- Presses a watch's click into the ratchet wheel, so that the wound mainspring can't run back. It yields at every tooth while the watch is wound.
- Datum: the axis of a 0.6 mm screw that goes through the floor of the bridge's recess, x and y in mm. Its head is 1.1 mm across and 0.3 mm high, and must not stand above the 0.5 mm deep recess.
- The click turns about (3.6, −3.7). Its flank to be pressed stands at x = 3.16 near y = −2.4, nearly parallel to y. The push is towards +x, and each tooth moves the flank back 0.15 mm.
- The recess wall runs through (1.0, −1.45), (2.5, −2.5) and (2.8, −3.7).
- The ratchet wheel, radius 4.3, is centred at (8.0, −0.7).
- A few tenths of a newton are enough. 10,000 a year.

Screw head and recess leave 0.2 mm of height, so I bend the spring from 0.2 mm round wire. It needs no die, and hard-drawn spring steel comes ready for use.

An eye of three quarters of a turn, 0.64 mm inside, lies under the screw head. From it the leg runs in an arc of 2.85 mm radius through 95°. It passes between wall and ratchet wheel and arrives along the click's flank, so it slides there instead of digging in with its end. The arc also makes the leg 4.7 mm long, where a straight one would have 3.9 mm, and so softer.

Its stiffness is EI/(0.87 R³) = 15.7/(0.87 × 23.1) = 0.78 N/mm, so a tooth's 0.15 mm lift adds only about 0.12 N. The leg is to be bent 7° past its fitted place, to press at rest too.

The part in CadQuery (millimetres):

```python
"""Click spring."""

from math import copysign, cos, radians, sin
import cadquery as cq


def polar(r, angle, about=(0, 0)):
    return about[0] + r * cos(radians(angle)), about[1] + r * sin(radians(angle))


CENTRE = (0, 0)

WIRE_D, EYE_R, EYE_ANGLE = 0.2, 0.42, 270
CLICK_LEG = dict(way=5, radius=2.85, angle=-95)


def wire_path(way, radius, angle):
    """An eye for the screw, and a leg that leaves it."""
    side = copysign(1, angle)
    eye_start = way - side * (90 + EYE_ANGLE)
    leg_start = way - side * 90
    leg_centre = polar(radius - EYE_R, way + side * 90)
    return (
        cq.Workplane("XY", origin=(0, 0, WIRE_D / 2))
        .moveTo(*polar(EYE_R, eye_start, CENTRE))
        .threePointArc(
            polar(EYE_R, eye_start + side * EYE_ANGLE / 2, CENTRE),
            polar(EYE_R, leg_start, CENTRE),
        )
        .threePointArc(
            polar(radius, leg_start + angle / 2, leg_centre),
            polar(radius, leg_start + angle, leg_centre),
        )
        .wire()
    )


leg = CLICK_LEG

path = wire_path(**leg)

# the wire's round section, square to the start of the eye
side = copysign(1, leg["angle"])
start = leg["way"] - side * (90 + EYE_ANGLE)
section = cq.Plane(
    origin=(*polar(EYE_R, start, CENTRE), WIRE_D / 2),
    xDir=(0, 0, 1),
    normal=(*polar(1, start + side * 90), 0),
)
spring = cq.Workplane(section).circle(WIRE_D / 2).sweep(path, transition="transformed")

result = spring
```
